- Middle segment of a prosthetic finger whose joints are coupled by links.
- Datum: middle-joint axis; X to the fingertip, Y to the back.
- Three pins across: 2.5 mm at (0, 0), through a neck 5 mm wide with an eye of R2.9; 2.5 mm at (18, 0), through a tip link 5 mm wide with an eye of R2.7; 3 mm at (-11, 0.5), through a rack link 5 mm wide with an eye of R2.5.
- A coupler 1.5 mm thick moves in the middle plane between the first two joints.
- With the finger straight, the tail must land on two shoulders that pass through (-11.3, -2.1) and fall 7° toward the tip.
- As the finger straightens, the tail must push down the toes of a released pawl, near (-16, 1.5).
- A plastic cover is screwed on from the back. A gripped handle should bear on this part, not on the cover.
- Ultimate: 1,650 N between the rack link's pin and the middle joint.
- 600 a year; rinsed outdoors.

Everything that moves here runs in the middle plane, so the link is two cheeks with open space between. I mill it from 7075-T6 in three set-ups and hard anodise it.

The cheeks are 1.4 mm thick and 5.2 mm apart, which gives the 5 mm members 0.1 mm of play a side. At the middle joint's pin the pressure is 1,650 / (2 x 1.15 x 2.5) = 290 MPa, under the 503 MPa yield.

Two bridges join the cheeks where nothing passes. A yoke behind the middle joint is 3.2 mm long and also carries the M1.6 thread for the cover. A tie on the palm side lies just behind the end joint, under the coupler.

The tail has flats at 7° for the shoulders, and above them a beak with an R0.6 tip that pushes the pawl's toes down. On the palm side the cheeks run down into a rounded keel, so that a handle meets metal.

CAD program (FreeCAD, mm):

```python
"""Middle link."""

import math
import FreeCAD as App
import Part
from FreeCAD import Vector


def turn(degrees):
    a = math.radians(degrees)
    return complex(math.cos(a), math.sin(a))


def angle(p):
    return math.degrees(math.atan2(p.imag, p.real))


def xy(p):
    return p.real, p.imag


B2 = 39.7 - 5.9j
B3 = 40 + 0j
A1 = -2.7 - 7.8j
PAWL_PIN = 16.2 + 5.9j
MIDDLE_DROOP = -19  # the middle and tip segments against the main link, finger straight
A2_ON_MIDDLE, D_ON_TIP = -11 + 0.5j, -6.9 + 4.5j
SHORT = 18
A2 = B3 + A2_ON_MIDDLE * turn(MIDDLE_DROOP)
BIG_PIN, LINK_PIN = 3, 2.5  # ISO 8734 m6; the rack link's pins are the big size, as no smaller bore can be ground
LEAD_IN = 0.25
BIG_SEAT, LINK_SEAT = BIG_PIN - 0.01, LINK_PIN - 0.005
LINK_HALF, SIDE_PLAY = 2.5, 0.1
SLOT_HALF = LINK_HALF + SIDE_PLAY
M16 = 1.6
PAWL_SEATED = 1.3
PAWL_RELEASED = 17
TOE = 26.5 + 5j
TOE_R = 0.4
TOE_SLOPE = 14
SEAT_TILT = 13
LAND_SLOPE = 26  # extension stop: the tail of the middle link lands flat on both shoulders
MIDDLE_HALF, CORNER_R, TAIL_EYE_R = 4, 1.1, 2.6
BEAK_R, BEAK_MEETS = 0.6, 8.5  # near this knuckle angle the beak meets the toes of the released pawl; it only tips the pawl back, and is clear of it in the straight finger
KEEL = -0.5 - 7.6j
KEEL_R = 3
KEEL_END = -6.2 - 4.8j
KEEL_END_R = 1.2
COVER_SCREW_X = -5.5
YOKE_L, YOKE_UNDER, YOKE_TOP = 3.2, 0.6, 3
TIE_FROM, TIE_TO, TIE_TOP = 7, 3.9, -1.2  # the palmar tie: its two ends, back from the end joint, and the height of its top


def crossing(a, ra, b, rb):
    """Where two circles cross, to the left of the line from a to b."""
    d = abs(b - a)
    x = (ra * ra - rb * rb + d * d) / (2 * d)
    return a + (b - a) / d * complex(x, math.sqrt(ra * ra - x * x))


def coupler_length(size):
    return abs(B3 + (size + D_ON_TIP) * turn(MIDDLE_DROOP) - B2)


def linkage(flexion, size=SHORT):
    """Each link's frame at this knuckle angle: its origin and the direction of its X."""
    main = turn(-flexion)
    a2 = crossing(A1, abs(A2 - A1), B3 * main, abs(A2_ON_MIDDLE))
    rack, middle = (a2 - A1) / (A2 - A1), (a2 - B3 * main) / A2_ON_MIDDLE
    t = B3 * main + size * middle
    d = crossing(B2 * main, coupler_length(size), t, abs(D_ON_TIP))
    pawl = main * turn(PAWL_SEATED)
    return {"seat": (0j, turn(SEAT_TILT)), "base": (0j, 1 + 0j), "main": (0j, main), "rack": (A1 - A1 * rack, rack), "pawl": (PAWL_PIN * (main - pawl), pawl),
            "middle": (B3 * main, middle), "tip": (t, (d - t) / D_ON_TIP), "coupler": (B2 * main, (d - B2 * main) / coupler_length(size))}


def carried(p, source, target, flexion):
    """A point of one link, seen from another."""
    frames = linkage(flexion)
    return (frames[source][0] + p * frames[source][1] - frames[target][0]) / frames[target][1]


def lifted(p, lift):
    """A point of the pawl, as the main link sees it."""
    return PAWL_PIN + (p - PAWL_PIN) * turn(lift)


LAND = A2 + TAIL_EYE_R * turn(-90 - LAND_SLOPE)  # where the tail's flat begins


def belt(*wheels):
    """The outline of a belt run anticlockwise round (centre, radius); a negative radius is a hollow, 0 a corner."""
    wheels = list(wheels)
    ways = [turn(angle(q - p) + math.degrees(math.asin((r - s) / abs(q - p)))) for (p, r), (q, s) in zip(wheels, wheels[1:] + wheels[:1])]
    edges = []
    for k, (centre, r) in enumerate(wheels):
        before, after, (onward, s) = ways[k - 1], ways[k], wheels[(k + 1) % len(wheels)]
        start, end = centre - 1j * r * before, centre - 1j * r * after
        if abs(end - start) > 1e-6:
            sweep = math.copysign((math.copysign(1, r) * angle(after / before)) % 360, r)
            middle = centre + (start - centre) * turn(sweep / 2)
            edges.append(Part.Arc(Vector(*xy(start), 0), Vector(*xy(middle), 0), Vector(*xy(end), 0)).toShape())
        edges.append(Part.LineSegment(Vector(*xy(end), 0), Vector(*xy(onward - 1j * s * after), 0)).toShape())
    return Part.Face(Part.Wire(edges))


def corner_wheels(*corners):
    """The wheels that round a polygon through (x, y) or (x, y, radius), anticlockwise."""
    points = [complex(c[0], c[1]) for c in corners]
    rings = list(zip(points[-1:] + points[:-1], points, points[1:] + points[:1], [c[2] if len(c) > 2 else 0 for c in corners]))
    if sum((a.conjugate() * p).imag for a, p, _, _ in rings) < 0:
        rings = [(b, p, a, r) for a, p, b, r in rings[::-1]]
    wheels = []
    for a, p, b, r in rings:
        bend = angle((b - p) / (p - a))
        r = math.copysign(r, bend)
        wheels.append((p + 1j * r * turn(angle(p - a) + bend / 2) / math.cos(math.radians(bend / 2)), r))
    return wheels


def rounded_polygon(*corners):
    return belt(*corner_wheels(*corners))


def both_sides(*half):
    """A plan that is symmetric about its first axis, from the corners of one half."""
    return rounded_polygon(*half, *[(c[0], -c[1], *c[2:]) for c in half[::-1]])


def across(face, half):
    """A side view, extruded to both sides of the middle plane."""
    return face.translated(Vector(0, 0, -half)).extrude(Vector(0, 0, 2 * half))


def upright(plan, y0, y1):
    """A plan (x, z), extruded from y0 to y1."""
    face = plan.copy()
    face.Placement = App.Placement(Vector(0, y0, 0), App.Rotation(Vector(1, 0, 0), 90))
    return face.extrude(Vector(0, y1 - y0, 0))


def pin_hole(at, d, half, mouth=LEAD_IN):
    """A reamed cross hole with a lead-in at both mouths."""
    r, far = d / 2, half + 0.8
    side = [(0, -far), (r + mouth + 0.8, -far), (r, mouth - half), (r, half - mouth), (r + mouth + 0.8, far), (0, far), (0, -far)]
    profile = Part.Face(Part.makePolygon([Vector(u, 0, v) for u, v in side]))
    return profile.revolve(Vector(0, 0, 0), Vector(0, 0, 1), 360).translated(Vector(*xy(at), 0))


def middle_outline(size):
    beak = carried(lifted(TOE + (TOE_R + BEAK_R) * turn(90 - TOE_SLOPE), PAWL_RELEASED), "main", "middle", BEAK_MEETS)
    throat = crossing(A2_ON_MIDDLE, TAIL_EYE_R + CORNER_R + 0.05, beak, BEAK_R + CORNER_R + 0.6)  # clear of the toes
    land_end = carried(LAND + (6 - 1.6j) * turn(-LAND_SLOPE), "main", "middle", 0)
    keel = corner_wheels((-6, -3.2), (*xy(KEEL), KEEL_R), (*xy(size + KEEL_END), KEEL_END_R), (size - 5.4, -3.1, 1.6), (size, -2.9))[1:-1]
    return belt((A2_ON_MIDDLE, TAIL_EYE_R), (land_end, -1.6), *keel, (size + 0j, 2.9), (size - 10 - 5.7j, 10), (beak + 0.9 + 0.3j, 1), (beak, BEAK_R), (throat, -CORNER_R))


def middle_holes(size):
    return [(A2_ON_MIDDLE, BIG_SEAT), (0j, LINK_SEAT), (size + 0j, LINK_SEAT)]


def middle_windows(size):
    """The three openings between the cheeks, from back to palm."""
    ends = [(-18, COVER_SCREW_X - YOKE_L / 2), (COVER_SCREW_X + YOKE_L / 2, size - TIE_FROM), (size - TIE_TO, size + 7)]
    return [both_sides((a, SLOT_HALF, CORNER_R), (b, SLOT_HALF, CORNER_R)) for a, b in ends]


size = SHORT

link = across(middle_outline(size), MIDDLE_HALF)
for plan in middle_windows(size):
    link = link.cut(upright(plan, -9, 6))
link = link.cut(upright(both_sides((-12, SLOT_HALF), (0, SLOT_HALF)), -9, YOKE_UNDER))
link = link.cut(upright(both_sides((-12, SLOT_HALF), (0, SLOT_HALF)), YOKE_TOP, 6))
link = link.cut(upright(both_sides((4, SLOT_HALF), (size, SLOT_HALF)), TIE_TOP, 6))
for p, d in middle_holes(size):
    link = link.cut(pin_hole(p, d, MIDDLE_HALF))
link = link.cut(Part.makeCylinder(M16 / 2, 6, Vector(COVER_SCREW_X, 0, 0), Vector(0, 1, 0)))  # M1.6

result = link.removeSplitter()
Part.show(result)
```
